This is the fixed foot of a SCARA arm. Measure from its underside and the shoulder's axis. It stands on a steel plate that reaches 80 mm ahead of the axis, 150 behind and 93 to each side, with four M8 screws on a 150 mm square centred 13 behind the axis, and two 6 mm dowels on that centre line, 156 apart. At 205 high it takes a 130 mm drive flange, 12 deep, with eight M4 screws on 119. A motor 60 square hangs from that flange to 86 above the foot and is lowered in from above. The link turns 11 above the top, and two M8 stop bolts stand there at 78 radius, ±143° from straight ahead. Cables enter at the rear through an opening of 80 x 130 and leave upward by an M32 fitting 112 behind the axis. A steel cover, 112 wide, 166 high and 2 thick, closes the rear opening and carries the cables' sockets; both are centred 100 up, and four M4 screws hold the cover, 96 apart across and 148 in height. Loads: 114 N m about the axis and 76 N m of tilt. 25 a year.

The motor, the cables and three openings ask for a hollow box with a thick top. From solid, that is about 22 kg of aluminium mostly turned to chips. I sand cast it in A356 round one core, which also forms the flat rear, and mill only foot and top.

Walls are 8 mm. The top is 24 thick, so 12 remain under the flange's seat for M4 threads 8 deep. The throat is 98 across, which passes the square motor's 85 mm diagonal.

The body is 140 wide at 158 high and narrows to 132 at the foot. That taper is useful: the bolt pads are milled from the side, in to 67 from the centre line, and the cutter would take 3 mm off the wall of a straight side at 70. The M8 washers would clear either, as the body is rounded beside the front pair and narrower beside the rear. The foot is 180 wide and its bolt pads are milled to 10 mm. Tilt toward a corner puts only 76 / 0.212 = 360 N on one bolt.

One dowel gets a round hole and the other a slot, so casting and plate needn't agree on their distance.

CAD program (CadQuery, mm):

```python
"""Base."""

import math
import cadquery as cq

BOTH = (-1, 1)
PITCH = {3: 0.5, 4: 0.7, 5: 0.8, 6: 1, 8: 1.25, 10: 1.5, 24: 3}
CLEAR = {3: 3.4, 4: 4.5, 5: 5.5, 6: 6.6, 8: 9, 10: 11}
LEAD_IN = 0.5


def polar(radius, angle, centre=(0, 0)):
    return centre[0] + radius * math.cos(math.radians(angle)), centre[1] + radius * math.sin(math.radians(angle))


def pair(x, y, centre=(0, 0)):
    return [(centre[0] + s * x, centre[1] + s * y) for s in BOTH]


def four(x, y, centre=(0, 0)):
    return [(centre[0] + s * x, centre[1] + t * y) for s in BOTH for t in BOTH]


DOOR_SKIN = 2
BASE_H, BASE_CREASE, BASE_FRONT, BASE_REAR, BASE_HALF, BASE_TAPER, BASE_WALL = 205, 158, 72, -145, 70, 4, 8
BASE_FOOT_X, BASE_FOOT_Y, BASE_FOOT_T, BASE_PAD_Y = (-106, 78), 90, 10, 67
BASE_BOLTS, BASE_DOWELS, DOWEL_HOLE, DOWEL_SLOT = four(75, 75, (-13, 0)), pair(0, 78, (-13, 0)), 6.02, (7.5, 6.1)
BASE_DOOR = (80, 130)
BASE_DOOR_Z = 100
BASE_CEILING, BASE_THROAT, BASE_CONDUIT_X = 181, 98, -112
FLANGE_D, FLANGE_T, FLANGE_BOLTS = 130, 14, 119
LINK_STOP_R = 78
BASE_STOP_ANGLE = 143
CONDUIT_THREAD = 32
REGISTER = 2
FLANGE_SCREWS = [polar(FLANGE_BOLTS / 2, 22.5 + 45 * k) for k in range(8)]
BASE_STOPS = [polar(LINK_STOP_R, s * BASE_STOP_ANGLE) for s in BOTH]
BASE_PLATE_SCREWS = four(48, 74)


def rod(d, z0, z1, at=((0, 0),)):
    return cq.Workplane("XY", origin=(0, 0, z0)).pushPoints(list(at)).circle(d / 2).extrude(z1 - z0)


def tap(points, m, top, length):
    """Blind threads down from top, drilled three pitches deeper."""
    drilled = rod(round(m - PITCH[m], 1), top - length - 3 * PITCH[m], top, points)
    return rod(m, top - length, top, points).union(drilled)


def outline(points, radii, z=0):
    """A closed wire through the corners, rounded by one radius for each."""
    corners = [cq.Vector(x, y, z) for x, y in points]
    arcs = []
    for i, (corner, radius) in enumerate(zip(corners, radii)):
        back = (corners[i - 1] - corner).normalized()
        ahead = (corners[(i + 1) % len(corners)] - corner).normalized()
        half = back.getAngle(ahead) / 2
        reach = radius / math.tan(half)
        middle = corner + (back + ahead).normalized() * (radius / math.sin(half) - radius)
        arcs.append((corner + back * reach, middle, corner + ahead * reach))
    edges = []
    for i, arc in enumerate(arcs):
        edges.append(cq.Edge.makeThreePointArc(*arc))
        edges.append(cq.Edge.makeLine(arc[2], arcs[(i + 1) % len(arcs)][0]))
    return cq.Wire.assembleEdges(edges)


def base_section(z, inset=0):
    """The base's plan at height z. It widens up to the crease, and its front is crowned, which gives the draft."""
    taper = BASE_TAPER * max(1 - z / BASE_CREASE, 0)
    front, half, rear = BASE_FRONT - taper - inset, BASE_HALF - taper - inset, BASE_REAR + inset
    side = [(front - 2, half), (-35, half), (-80, half - 10), (rear, half - 10)]
    radii = [24 - inset, 100, 100, 5]
    return outline([(front, 0), *side, *[(x, -y) for x, y in side[::-1]]], [20, *radii, *radii[::-1]], z)


def base_outside():
    x0, x1 = BASE_FOOT_X
    body = cq.Workplane(obj=cq.Solid.makeLoft([base_section(z) for z in (0, BASE_CREASE, BASE_H)], True))
    plan = [(x1, 0), (x1 - 2, BASE_FOOT_Y), (x0 + 2, BASE_FOOT_Y), (x0, 0), (x0 + 2, -BASE_FOOT_Y), (x1 - 2, -BASE_FOOT_Y)]
    wedge = [(-BASE_FOOT_Y - 1, -10), (BASE_FOOT_Y + 1, -10), (BASE_FOOT_Y + 1, BASE_FOOT_T + 2), (0, BASE_FOOT_T + 4), (-BASE_FOOT_Y - 1, BASE_FOOT_T + 2)]
    foot = (
        cq.Workplane("XY")
        .add(outline(plan, [10] * len(plan)))
        .toPending()
        .extrude(30)
        .intersect(cq.Workplane("YZ").polyline(wedge).close().extrude(200, both=True))
    )
    return body.union(foot)


def base_room():
    """The cored hollow, open below, at the rear and under the shoulder."""
    sections = [base_section(z, BASE_WALL) for z in (0, BASE_CREASE, BASE_CEILING)]
    door = (
        cq.Workplane("YZ", origin=(BASE_REAR, 0, BASE_DOOR_Z))
        .rect(*BASE_DOOR)
        .extrude(BASE_WALL + 2)
        .edges("|X")
        .fillet(10)
    )
    return (
        cq.Workplane(obj=cq.Solid.makeLoft(sections, True))
        .faces(">Z")
        .edges()
        .fillet(4)
        .union(rod(BASE_THROAT, BASE_CEILING - 5, BASE_H))
        .union(door)
    )


pads = (
    cq.Workplane("XY", origin=(sum(BASE_FOOT_X) / 2, 0, BASE_FOOT_T))
    .pushPoints([(0, s * (BASE_PAD_Y + BASE_FOOT_Y + 1) / 2) for s in BOTH])
    .rect(BASE_FOOT_X[1] - BASE_FOOT_X[0] + 2, BASE_FOOT_Y + 1 - BASE_PAD_Y)
    .extrude(4)
)

# A bore with a lead-in at its mouth.
seat_z = BASE_H - (FLANGE_T - REGISTER)
seat = (
    cq.Workplane("XZ")
    .polyline([
        (0, seat_z),
        (FLANGE_D / 2, seat_z),
        (FLANGE_D / 2, BASE_H - LEAD_IN),
        (FLANGE_D / 2 + LEAD_IN, BASE_H),
        (0, BASE_H),
    ])
    .close()
    .revolve(360, (0, 0, 0), (0, 1, 0))
)

plate_holes = (
    cq.Workplane("YZ", origin=(BASE_REAR - DOOR_SKIN, 0, BASE_DOOR_Z))
    .pushPoints(BASE_PLATE_SCREWS)
    .circle(4 / 2)
    .extrude(DOOR_SKIN + BASE_WALL + 3)
)

dowel_slot = cq.Workplane("XY").pushPoints(BASE_DOWELS[1:]).slot2D(*DOWEL_SLOT, 90).extrude(BASE_FOOT_T)

result = (
    base_outside()
    .cut(base_room())
    .cut(pads)
    .cut(seat)
    .cut(tap(FLANGE_SCREWS, 4, seat_z, 8))
    .cut(tap(BASE_STOPS, 8, BASE_H, 14))
    .cut(plate_holes)
    .cut(rod(CONDUIT_THREAD, BASE_CEILING - 1, BASE_H, [(BASE_CONDUIT_X, 0)]))
    .cut(rod(CLEAR[8], 0, BASE_FOOT_T, BASE_BOLTS))
    .cut(rod(DOWEL_HOLE, 0, BASE_FOOT_T, BASE_DOWELS[:1]))
    .cut(dowel_slot)
)
```
